- Fills the space on a spindle between its upper bearing and the stop dog above, and passes on the lock nut's clamping force of about 4 kN.
- Spindle: 12 mm there.
- Bearing below: inner ring 15 bore, 20.4 outside. The outer ring stands still and must not be touched.
- Distance from the ring's top to the dog's underside: 12.1.
- A fixed plate surrounds it with a 20 mm hole.
- Turns at up to 600°/s, in a little grease.
- Quantity: 400 a year.

Only the outside diameter is really open. It must pass the 20 mm hole and stay on the inner ring, yet cover enough of that ring to carry 4 kN. At 18 it clears the plate by 1 mm all round. With a 0.3 chamfer here and another in the ring's bore, it bears on the ring from 15.6 to 17.4, or 47 mm², which makes 86 N/mm²: easy for 303 stainless.

The bore is 12.2, a loose fit, because the clamped faces and not the bore hold the collar. They must be parallel, or the nut would bend the spindle. So bore, outside and first face are turned in one chucking, the ring is parted off, and the second face is cut to the length of 12.1. I choose 303 because it turns cleanly and needs no plating, which would alter that length.

The part in FreeCAD (millimetres):

```python
"""Pulley collar."""

import FreeCAD as App
import Part
from FreeCAD import Vector

PILOT_DEEP = 2
PLATFORM_LOW = -7
R_HOUSING_TOP = PLATFORM_LOW + PILOT_DEEP
R_BEARING_W = 9
WAVE_H = 1.6
R_UPPER = R_HOUSING_TOP - WAVE_H - R_BEARING_W
R_PULLEY_UP = 10.5
DOG_T = 5
R_COLLAR_LOW = R_UPPER + R_BEARING_W
R_COLLAR_L = R_PULLEY_UP - DOG_T - R_COLLAR_LOW
SHAFT_BODY_D = 18
JOURNAL_D = 12
R_COLLAR = (JOURNAL_D + 0.2, SHAFT_BODY_D)


bore, d = R_COLLAR
ring = Part.makeCylinder(d / 2, R_COLLAR_L).cut(Part.makeCylinder(bore / 2, R_COLLAR_L))
rims = [e for e in ring.Edges if isinstance(e.Curve, Part.Circle) and e.Curve.Radius > (bore + d) / 4]
ring = ring.makeChamfer(0.3, rims)

result = ring
Part.show(result)
```
